This part holds a motor's wound core on its standing shaft. Datum: the core's middle plane and the keyway's direction; minus is the chassis side.

- Shaft: 20 mm, with a collar ending at -5, a circlip at 7.5 and a round-ended key, 6 mm wide and 12 mm long, standing 2.5 mm proud.
- Core: bore 65 mm, from -14.5 to 14.5 with its insulation, pushed on from the plus side. A tab 4 mm wide and 1.2 mm high points inward at 0°.
- Sensor board: three M2.5 screws at radius 31 and -90°, -130° and 170°, its face at -20.2.
- Inside the core it must hold four soldered joints, 5 mm across and 12 mm long, and lace down the winding's links. Two cables cross the core's inner edge on the minus side.
- Turning bosses come close: 42 mm across from 8.5 outward, and 49 mm across beyond -19.

Peak torque is 12 N m. Keep it light. 20,000 a year.

A solid centre would be heavy and leave no room for joints, so the carrier is a hub, a web and a rim, all about 3.5 mm thick apart from the hub. Die-cast A380 gives that shape at this volume with 2° of draft; bore and core seat are then turned in one chucking, so they run true to each other.

The hub, 36 mm across, fills the length between collar and circlip. At 12 N m the key presses on its keyway with about 71 MPa, which the alloy bears. A 69 mm flange at the minus end stops the core, and a groove 4.08 mm wide takes its tab.

The web lies near the middle plane and leaves both turning bosses free. Four holes through it, which their draft widens from 5.3 mm to 5.7 mm, hold the joints upright, and seven pairs of small holes take the lacing. Three tapped posts rise to the board. The rim's inner edge is rounded by 2.5 mm where the cables cross it.

The part in FreeCAD (millimetres):

```python
"""Stator carrier."""

import FreeCAD as App
import Part
from FreeCAD import Vector
from math import cos, radians, sin, tan

SHAFT_D = 20
COLLAR_Z = (-18, -5)
KEY_W = 6
KEY_HUB_DEPTH = 2.8
KEY_HUB_R = 0.25
INNER_DRAFT = 2
GLUE = 0.04
TEETH = 27
STATOR_D, STATOR_BORE = 107, 65
SHEET_T, SHEETS = 0.5, 56
STACK = SHEET_T * SHEETS
TAB_W, TAB_H, TAB_PLAY = 4, 1.2, 0.08
INSULATOR_T = 0.5
SLOT_PITCH = 360 / TEETH
GROUP_PITCH = 3 * SLOT_PITCH
CORE_END = STACK / 2 + INSULATOR_T
HUB_D, HUB_END_Z = 36, 7.5
WEB_Z, WEB_T = -0.5, 3.5
CARRIER_WALL, CARRIER_FLANGE_D, CARRIER_FLANGE_T = 3.5, 69, 2
CARRIER_LIP_R = 2.5  # the signal and encoder cables lie over this lip
SPLICE_R = 24.5
SPLICE_HOLE_D = 5.2
PHASES_AT = (140, 180, 220)
STAR_AT = 120
TIES, TIE_R, TIE_HOLE_D, TIE_HOLE_PITCH = 7, 23.5, 2.5, 5.2  # the winding's links are laced down on the web
POST_R, POST_D, POSTS_AT = 31, 6, (-50, -10, 50)
SMALL_SCREW_D = 2.5
SMALL_TAP_DRILL, SMALL_TAP_DEPTH, SMALL_DRILL_DEPTH = 2.05, 5.5, 6.5
HALL_AT = -140
HALL_Z = -20.2
TIES_AT = [PHASES_AT[0] + GROUP_PITCH * (k + 1.5) for k in range(TIES)]


def polar(r, angle):
    return r * cos(radians(angle)), r * sin(radians(angle))


def lean(height, angle):
    """How far a drafted wall moves over its height."""
    return height * tan(radians(angle))


def section(points):
    """A closed outline through points (r, z); a third number rounds that corner."""
    places = [Vector(p[0], 0, p[1]) for p in points]
    corners = []
    for i, p in enumerate(points):
        corner = places[i]
        if len(p) == 3:
            before = (places[i - 1] - corner).normalize()
            after = (places[(i + 1) % len(places)] - corner).normalize()
            half = before.getAngle(after) / 2
            reach = p[2] / tan(half)
            middle = corner + (before + after).normalize() * (p[2] / sin(half) - p[2])
            corners.append((corner + before * reach, middle, corner + after * reach))
        else:
            corners.append((corner,))
    edges = []
    for i, corner in enumerate(corners):
        edges.append(Part.LineSegment(corners[i - 1][-1], corner[0]).toShape())
        if len(corner) == 3:
            edges.append(Part.Arc(*corner).toShape())
    return Part.Face(Part.Wire(edges))


def carrier_faces():
    """The cored faces on the minus side and on the plus side, each from the hub out to the rim."""
    hub, rim, front, back = HUB_D / 2, STATOR_BORE / 2 - CARRIER_WALL, -CORE_END - CARRIER_FLANGE_T, WEB_Z + WEB_T
    near = [(hub, COLLAR_Z[1]), (hub + 0.3, WEB_Z, 1), (rim - lean(WEB_Z - front, INNER_DRAFT), WEB_Z, 1), (rim, front, CARRIER_LIP_R)]
    far = [(hub, HUB_END_Z), (hub + 0.3, back, 1), (rim - lean(CORE_END - back, INNER_DRAFT), back, 1), (rim, CORE_END, 1)]
    return near, far


def posts():
    return [Vector(*polar(POST_R, HALL_AT - at), HALL_Z) for at in POSTS_AT]


def carrier_body(outline):
    """The carrier with all that the die forms: board posts, and holes for the joints and the lacings."""
    height = WEB_Z + 1 - HALL_Z
    base = Vector(0, 0, -CORE_END - 1)
    ring = Part.makeCylinder(STATOR_D / 2, STACK, base).cut(Part.makeCylinder(POST_R, STACK, base))
    board_posts = [Part.makeCone(POST_D / 2, POST_D / 2 + lean(height, INNER_DRAFT), height, p).cut(ring) for p in posts()]
    carrier = section(outline).revolve(Vector(0, 0, 0), Vector(0, 0, 1), 360)
    carrier = carrier.fuse(board_posts).removeSplitter()

    holes = [(SPLICE_R, at, SPLICE_HOLE_D / 2) for at in (*PHASES_AT, STAR_AT)]
    for at in TIES_AT:
        for r in (TIE_R - TIE_HOLE_PITCH / 2, TIE_R + TIE_HOLE_PITCH / 2):
            holes.append((r, at, TIE_HOLE_D / 2 - 0.1))
    depth = WEB_T + 2
    cones = [Part.makeCone(radius, radius + lean(depth, 3), depth, Vector(*polar(r, at), WEB_Z - 1)) for r, at, radius in holes]
    return carrier.cut(cones)


near, far = carrier_faces()
seat, bore, flange = STATOR_BORE / 2 - GLUE, SHAFT_D / 2, CARRIER_FLANGE_D / 2
body = carrier_body([(bore, COLLAR_Z[1] + 0.6), (bore + 0.6, COLLAR_Z[1]), *near, (flange, -CORE_END - CARRIER_FLANGE_T), (flange, -CORE_END),
                     (seat, -CORE_END),
                     (seat, CORE_END - 0.5), (seat - 0.5, CORE_END), *reversed(far), (bore, HUB_END_Z)])

key_depth = bore + KEY_HUB_DEPTH
keyway = Part.makeBox(key_depth, KEY_W, STACK, Vector(0, -KEY_W / 2, -STACK / 2))
keyway = keyway.makeFillet(KEY_HUB_R, [e for e in keyway.Edges
                                       if e.BoundBox.ZLength > STACK / 2 and e.CenterOfMass.x > key_depth / 2])
# a milled groove with parallel flanks takes the core's tab
groove = Part.makeBox(TAB_W, TAB_W + TAB_PLAY, 2 * STACK, Vector(seat - TAB_H - 0.2, -(TAB_W + TAB_PLAY) / 2, -STACK))
carrier = body.cut([keyway, groove])
for p in posts():
    carrier = carrier.cut(Part.makeCylinder(SMALL_SCREW_D / 2, SMALL_TAP_DEPTH, p))
    carrier = carrier.cut(Part.makeCylinder(SMALL_TAP_DRILL / 2, SMALL_DRILL_DEPTH, p))

result = carrier.removeSplitter()
Part.show(result)
```
